Two plastic cable chains each need a bracket at their fixed end; one bracket must suit both. Datum: the axis of the chain's first pin; the chain leads away forward.

- First link: round end of 12 mm radius, side faces at ±26.4. Forward of the round end, from 12.4 mm off the axis, its sides step out to ±29. Pins 8 mm across stand out to ±29, each with three lugs, 120° apart, reaching 6.5 mm from the axis.
- The lugs start 35.5° below the chain's line. They are 45° wide on the chain of 70 mm radius and 21° on that of 38 mm. The bracket must let the link lie straight and lift by 26° or 50°, and stop it there, with 2° of play.
- Support: flat, 12.5 mm below the axis; M4 bolts 21.5 behind it at ±15.5, and a cable-tie bolt 29 behind it in the middle.
- Pull of the chain: 20 N.
- Quantity: 600 a year.

The bracket is a U of 2 mm DC01 sheet: a floor on the support and an ear on each side of the link. It is laser-cut, so the odd shape of the eyes takes no extra step, then bent and powder coated.

Each eye is a hole of 8.4 mm with three notches, each 75° wide. From 37.5° below the chain's line to 37.5° above it, a 45° lug can turn by 28° and a 21° lug by 52°, both with a 2° margin at the straight end. So the lug sets the radius, and one bracket serves both chains. The ears are rounded at 10 mm, which leaves 3.3 mm of metal outside the notches and a gap of 2.4 mm to the link's wider sides.

The ears stand 53.6 mm apart inside, 0.4 mm clear of each side of the link. The floor stops 13 mm behind the axis, with its top 10.5 mm below it. That edge is 16.7 mm from the axis, so the link's round end turns 4.7 mm clear of it. Three 4.5 mm holes take the bolts.

The part in FreeCAD (millimetres):

```python
"""Wide chain bracket."""

import math
import FreeCAD as App
import Part
from FreeCAD import Vector

SIDES = (1, -1)
CLEARANCE = {3: 3.4, 4: 4.5, 5: 5.5, 6: 6.6}
LINK_PIN = 8
LINK_PLAY = 0.2
LUGS, LUG_REACH = 3, 6.5  # lugs on each pin run in notches of its eye, and stop the link straight and at its radius
NOTCH = 75
SHEET = 2
PIN_HEIGHT = 12.5
BRACKET_FROM, BRACKET_TO, BRACKET_EAR, BRACKET_HOLES, BRACKET_TIE = -35, -13, 10, (-21.5, 15.5), -29
BRACKET_WIDE = 28.8


def bracket_holes(z=SHEET):
    """Two for the bracket, and the middle one for the cable tie."""
    return [Vector(x, y, z - PIN_HEIGHT) for x, y in (*[(BRACKET_HOLES[0], side * BRACKET_HOLES[1]) for side in SIDES], (BRACKET_TIE, 0))]


def drilled(shape, places, d, depth):
    """Round holes down from the places."""
    return shape.cut([Part.makeCylinder(d / 2, depth, place, Vector(0, 0, -1)) for place in places])


def polar(radius, angle):
    """A point on the XZ plane, with the angle in degrees from +x to +z."""
    a = math.radians(angle)
    return Vector(radius * math.cos(a), 0, radius * math.sin(a))


def lugged(first, width, play=0.0):
    """A chain's pin with its lugs, each from the angle first on; with play, the eye with its notches."""
    pin, reach = LINK_PIN / 2 + play, LUG_REACH + play
    pitch = 360 / LUGS
    edges = []
    for k in range(LUGS):
        start = first + k * pitch
        end, following = start + width, start + pitch
        edges += [
            Part.Arc(polar(reach, start), polar(reach, (start + end) / 2), polar(reach, end)).toShape(),
            Part.LineSegment(polar(reach, end), polar(pin, end)).toShape(),
            Part.Arc(polar(pin, end), polar(pin, (end + following) / 2), polar(pin, following)).toShape(),
            Part.LineSegment(polar(pin, following), polar(reach, following)).toShape(),
        ]
    return Part.Face(Part.Wire(edges))


def chain_eye():
    return lugged(-NOTCH / 2, NOTCH, LINK_PLAY)


def fold(centre, side, thickness, length):
    """A right-angle bend with an inside radius of one thickness."""
    out, down = Vector(0, side, 0), Vector(0, 0, -1)
    middle = (out + down).normalize()
    outer = [centre + v * (2 * thickness) for v in (out, middle, down)]
    inner = [centre + v * thickness for v in (down, middle, out)]
    ring = Part.Wire([
        Part.Arc(*outer).toShape(),
        Part.LineSegment(outer[2], inner[0]).toShape(),
        Part.Arc(*inner).toShape(),
        Part.LineSegment(inner[2], outer[0]).toShape(),
    ])
    return Part.Face(ring).extrude(Vector(length, 0, 0))


half = BRACKET_WIDE
eye = chain_eye()

t, floor = SHEET, -PIN_HEIGHT
length = BRACKET_TO - BRACKET_FROM
base = Part.makeBox(length, 2 * (half - 2 * t), t, Vector(BRACKET_FROM, -(half - 2 * t), floor))

root = [Vector(BRACKET_FROM, 0, floor + 3 * t), Vector(BRACKET_FROM, 0, floor + 2 * t), Vector(BRACKET_TO, 0, floor + 2 * t)]
upper, lower = (polar(BRACKET_EAR, math.degrees(math.atan2(p.z, p.x) + turn * math.acos(BRACKET_EAR / p.Length)))
                for p, turn in ((root[0], -1), (root[2], 1)))
outline = Part.Wire([
    Part.LineSegment(root[0], root[1]).toShape(),
    Part.LineSegment(root[1], root[2]).toShape(),
    Part.LineSegment(root[2], lower).toShape(),
    Part.Arc(lower, Vector(BRACKET_EAR, 0, 0), upper).toShape(),
    Part.LineSegment(upper, root[0]).toShape(),
])
ear = Part.Face(outline).extrude(Vector(0, t, 0)).cut(eye.extrude(Vector(0, t, 0)))

parts = [ear.translated(Vector(0, y, 0)) for y in (half - t, -half)]
for side in SIDES:
    parts.append(fold(Vector(BRACKET_FROM, side * (half - 2 * t), floor + 2 * t), side, t, length))
piece = base.multiFuse(parts).removeSplitter()
piece = drilled(piece, bracket_holes(), CLEARANCE[4], t)

result = piece
Part.show(result)
```
